This piece closes the lowest part of a cabinet's rear and holds the case square, so that the gaps round the doors stay even. It is seen through the glass and should look like painted boarding.

Take the datum at the middle of the floor panel's top face, in the plane of the case's rear edges. The sides are 15 mm thick, with inner faces at x = ±391 mm. The floor panel is also 15 mm thick. Pilots for 3 mm screws with 10 mm flanges are at x = ±398.5 mm, 71.5 and 321.5 mm up, and in the floor panel at x = 0 and ±176 mm, 7.5 mm below its top face.

A shelf's rear edge is centred 377.5 mm up. The next back piece starts 2 mm above that line, and one row of screws on the line must clamp both pieces. Nothing may show past the sides. Dry room; 5,000 a year.

A thin sheet fixed flat across the rear edges is very stiff against racking, so 3 mm MDF is enough. It is cut, grooved, bored and painted.

The sheet is 808 mm wide and laps each side by 13 of its 15 mm. This covers the joint and stays 2 mm inside the outer faces. It laps the floor panel by 13 mm too.

The top edge stops 2 mm below the shelf's centre line. With the next sheet that makes a 4 mm slot, which the 3 mm screws pass through. Their 10 mm flanges then press on 3 mm of each sheet, and the shelf hides the seam from the front.

Seven 3.5 mm holes take the other screws. Their centres are 5.5 mm from the edges, so the flanges lie fully on the sheet.

Eight V-grooves at a pitch of 88 mm make the boarding. They are 1 mm deep and leave two thirds of the thickness.

The part in CadQuery (millimetres):

```python
"""Lower back. Its bottom edge is at z = 0, 13 mm below the floor panel's top face."""

import cadquery as cq

WIDTH = 838
HEIGHT = 1808
BOARD, BACK_T = 15, 3  # thickness of sides and back
OVERHANG = 13  # of floor and top, at the front and both ends
PLINTH_H = 75
PLINTH_LIFT = 2
CROWN_H = 58
BODY_W = WIDTH - 2 * OVERHANG
FLOOR_Z, CROWN_Z = PLINTH_LIFT + PLINTH_H + BOARD, HEIGHT - BOARD - CROWN_H
BODY_H = CROWN_Z - FLOOR_Z
INNER_W = BODY_W - 2 * BOARD
SIDE_X = (INNER_W + BOARD) / 2
SHELF_PITCH = 296
FIXED_Z = [k * SHELF_PITCH - BOARD / 2 for k in (-1.5, 1.5)]
PLANKS, PLANK_W, VEE = 9, 88, 1
BACK_LAP, BACK_SEAM, BACK_HOLE = 13, 4, 3.5
BACK_W, SEAM_Z = INNER_W + 2 * BACK_LAP, [z + BOARD / 2 for z in FIXED_Z]
BACK_SPANS = [(-BODY_H / 2 - BACK_LAP, SEAM_Z[0] - BACK_SEAM / 2), (SEAM_Z[0] + BACK_SEAM / 2, SEAM_Z[1] - BACK_SEAM / 2),
              (SEAM_Z[1] + BACK_SEAM / 2, BODY_H / 2 + CROWN_H + BACK_LAP)]
BACK_SCREW_X, BACK_SCREW_Z = (-176, 0, 176), (-750, -500, -384, -128, 128, 384, 500, 750)  # in cross panels and sides
HANDS = (-1, 1)  # left, right

BACK_SCREWS = [*[(s * SIDE_X, z) for s in HANDS for z in BACK_SCREW_Z],
               *[(x, z) for z in (-(BODY_H + BOARD) / 2, *SEAM_Z, (BODY_H + BOARD) / 2 + CROWN_H) for x in BACK_SCREW_X]]
BACK_HOLES = [[(x, z - low) for x, z in BACK_SCREWS if low < z < high] for low, high in BACK_SPANS]
bay = 0

low, high = BACK_SPANS[bay]
sheet = (
    cq.Workplane("XY")
    .box(BACK_W, BACK_T, high - low, centered=(True, False, False))
    .rarray(PLANK_W, 1, PLANKS - 1, 1)
    .polygon(4, 2 * VEE)
    .cutBlind(high - low)
)
holes = cq.Workplane("XZ").pushPoints(BACK_HOLES[bay]).circle(BACK_HOLE / 2).extrude(-BACK_T)

result = sheet.cut(holes)
```
